- One shaft for two servomotors in a robot's wrist. One motor drives a gear, the other plugs straight into a reducer.
- Datum: the motor's mounting face.
- First use: gear with module 2, 77 teeth, 20°, 14 mm wide, from 23 to 37 mm outside the face; centre distance 94 mm.
- Second use: a reducer's splined bore, cut to a 17-tooth, module 2 gear form with teeth 0.12 mm thin, from 20 to 39 mm outside. Play in the pilots lets its axis lie up to 0.07 mm off the motor's.
- Inside the face: 40 mm lip seal, then bearing 40 × 62 × 12 from 10 to 22 mm, both fitted from the output end.
- Rotor: bore 36, 70 mm long, from 32 mm.
- Rear bearing 17 × 35 × 10 from 103 mm; resolver bore 15 at 116 mm; brake hub bore 14 with a 5 mm key, from 127 to 152 mm.
- 6 N m continuous, 15 N m peak, up to 2,950 rpm, in grease.
- 300 a year.

Both uses can share one set of teeth. The 94 mm centre distance asks for 17 teeth of module 2, which is also the form of the reducer's spline. So one shaft can serve both motors without a coupling, as long as the spline has play. The form given for it has none: it is the very outline of the shaft's teeth, and would jam on them. The teeth aren't ground after hardening. Their growth (0.02 mm), their run-out (0.05 mm) and the pilots' play (0.07 mm) add up to 0.14 mm on the radius, so the reducer's designer is asked to make the spline 0.15 mm larger all round, measured after any hardening. Thinning the shaft's teeth instead would give the gear 0.3 mm more play.

The teeth run from 22 to 38 mm outside the face. That covers the 14 mm gear with 1 mm to spare each side, and lies wholly inside the spline.

Peak tooth force is 15 / 0.017 = 880 N, with flank pressure near 700 MPa. The shaft is therefore turned from 16MnCr5, hobbed, case-hardened and ground on its seats.

The 38 mm tip passes through the 40 mm seal and bearing. A 27 mm neck lies below the 29 mm tooth root and gives the hob 22 mm to run out. Bending there is about 15 MPa.

A 46 mm collar stops the front bearing on one side and the rotor on the other. The rotor is pressed on with 0.04 mm. Behind it the seats step down to 17, 15 and 14 mm.

CAD program (build123d, mm):

```python
"""Wrist motor shaft."""

import math
from build123d import *

LEAD_IN = 1
PRESS = 0.04
FIT = 0.012
BACKLASH = {1.25: 0.1, 2: 0.12, 2.5: 0.15}  # taken off each gear's teeth, by module: a mesh has twice as much before it is hardened


def polar(radius, angle, about=(0, 0)):
    return (about[0] + radius * math.cos(math.radians(angle)), about[1] + radius * math.sin(math.radians(angle)))


def disc(diameter, at=(0, 0)):
    return Face(Wire.make_circle(diameter / 2, Plane((*at, 0))))


def belt(*wheels, inset=0.0):
    """The outline of a belt laid anticlockwise round circles (u, v, r); a negative r is a hollow corner."""
    wheels = [(Vector(u, v), r - inset) for u, v, r in wheels]
    runs = []
    for (a, ra), (b, rb) in zip(wheels, wheels[1:] + wheels[:1]):
        out = math.degrees(math.atan2((b - a).Y, (b - a).X) - math.acos((ra - rb) / (b - a).length))
        runs.append((a + Vector(polar(ra, out)), b + Vector(polar(rb, out)), out))
    edges = []
    for (centre, r), before, after in zip(wheels, runs[-1:] + runs, runs):
        sweep = (after[2] - before[2]) % 360 if r > 0 else -((before[2] - after[2]) % 360)
        edges += [Edge.make_three_point_arc(before[1], centre + Vector(polar(r, before[2] + sweep / 2)), after[0]), Edge.make_line(after[0], after[1])]
    return Face(Wire(edges))


def gear_outline(module, teeth):
    """20 degree involute teeth; a gap lies on +u."""
    angle, pitch = math.radians(20), module * teeth / 2
    foot, tip = math.hypot(pitch - module, module / math.tan(angle)), pitch + module

    def flank(radius, gap, side):
        roll = math.acos(min(pitch * math.cos(angle) / radius, 1))
        half_gap = (math.pi * module / 4 + BACKLASH[module] / 2) / pitch + math.tan(roll) - roll - math.tan(angle) + angle
        return polar(radius, 360 * gap / teeth + side * math.degrees(half_gap))

    def rounding(share, out, gap, side):
        """A point between the root's flat and the flank's foot, as the hob's rounded tip leaves it."""
        radius, width = root + share * (foot - root), 0.27 * module + out * (flank(foot, 0, 1)[1] - 0.27 * module)
        return polar(radius, 360 * gap / teeth + side * math.degrees(width / radius))

    edges, root, waist = [], pitch - 1.25 * module, 0.55 * foot + 0.45 * tip
    for k in range(teeth):
        edges += [Edge.make_three_point_arc(flank(foot, k, -1), rounding(0.3, 0.66, k, -1), rounding(0, 0, k, -1)),
                  Edge.make_line(rounding(0, 0, k, -1), rounding(0, 0, k, 1)),
                  Edge.make_three_point_arc(rounding(0, 0, k, 1), rounding(0.3, 0.66, k, 1), flank(foot, k, 1)),
                  Edge.make_three_point_arc(*[flank(r, k, 1) for r in (foot, waist, tip)]),
                  Edge.make_line(flank(tip, k, 1), flank(tip, k + 1, -1)),
                  Edge.make_three_point_arc(*[flank(r, k + 1, -1) for r in (tip, waist, foot)])]
    return Face(Wire(edges))


UNIT = {"X": Vector(1, 0, 0), "Y": Vector(0, 1, 0), "Z": Vector(0, 0, 1)}
HERE = Location()


def level_plane(axis, level):
    return {"X": Plane.YZ.offset(level), "Y": Plane.XZ.offset(-level), "Z": Plane.XY.offset(level)}[axis]


def prism(outline, axis, start, end, draft=0.0, edge=0.0):
    """An outline drawn out from one level to another, narrowing by the draft, with the far edge rounded."""
    face, reach = level_plane(axis, start) * outline, UNIT[axis] * (end - start)
    face = face if face.normal_at().dot(reach) > 0 else -face
    solid = Solid.extrude_taper(face, reach, draft) if draft else Solid.extrude(face, reach)
    return solid.fillet(edge, solid.faces().sort_by(Axis((0, 0, 0), reach))[-1].edges()) if edge else solid


def remove(*solids):
    add(list(solids), mode=Mode.SUBTRACT)


FEATURES = []  # each feature below enters its sizes here


def feature(kind, **sizes):
    FEATURES.append({"kind": kind, "frame": HERE, **sizes})


def stepped(start, steps, outward, lead, cones=()):
    """The line (radius, z) along steps (diameter, up to z), with a chamfer on each corner that stands out; those numbered in `cones` taper up from the step before."""
    line, sizes = [], [None, *[d for d, _ in steps], None]
    for k, (d, end) in enumerate(steps):
        drops = [lead if other is None else min(lead, outward * (d - other) / 4) for other in (sizes[k], sizes[k + 2])]
        first, last = [min(c, (end - start) / 3) if c > 0.2 and d else 0 for c in drops]
        line += [] if k in cones else [(d / 2 - outward * first, start), (d / 2, start + first)] if first else [(d / 2, start)]
        line += [(d / 2, end - last), (d / 2 - outward * last, end)] if last else [(d / 2, end)]
        start = end
    return line


def turned(start, outside, inside=None, lead=LEAD_IN, cones=()):
    """A turned blank along z: steps (diameter, up to z) outside and inside."""
    inside = inside or [(0, outside[-1][1])]
    feature("turned", start=start, outside=outside, inside=inside, lead=lead, cones=cones)
    line = stepped(start, outside, 1, lead, cones) + stepped(start, inside, -1, lead)[::-1]
    revolve(Plane.XZ * Face(Wire.make_polygon(line)), Axis.Z)


def toothed(module, teeth, start, end):
    feature("teeth", module=module, teeth=teeth, start=start, end=end)
    remove(prism(disc(module * (teeth + 4)).cut(gear_outline(module, teeth)).face(), "Z", start, end))


def keyseat(width, diameter, depth, start, end):
    pocketed("+X", diameter / 2 + 1, diameter / 2 - depth, belt((0, start + width / 2, width / 2), (0, end - width / 2, width / 2)))


def pocketed(way, top, bottom, outline):
    feature("pocket", way=way, top=top, bottom=bottom, outline=outline)
    remove(prism(outline, way[1], top, bottom))


MODULE_5 = 2
PINION_5 = 17
SMALL_REAR_SEAT = 113
SMALL_SHIELD = 126
SMALL_STATOR_Z = 32
SMALL_STACK = 70
SMALL_RESOLVER_Z = SMALL_REAR_SEAT + 3

with BuildPart() as part:
    turned(-38, [(MODULE_5 * (PINION_5 + 2), -22), (27, 0), (40 + FIT, 22), (46, SMALL_STATOR_Z), (36 + PRESS, SMALL_STATOR_Z + SMALL_STACK - 1), (22, SMALL_REAR_SEAT - 10), (17 + FIT, SMALL_RESOLVER_Z), (15 + FIT, SMALL_SHIELD), (14, SMALL_SHIELD + 27)], lead=0.5)
    toothed(MODULE_5, PINION_5, -38, -22)  # the reducer's spline must be 0.15 larger all round
    keyseat(5, 14, 3, SMALL_SHIELD + 6, SMALL_SHIELD + 22)

result = part.part
```
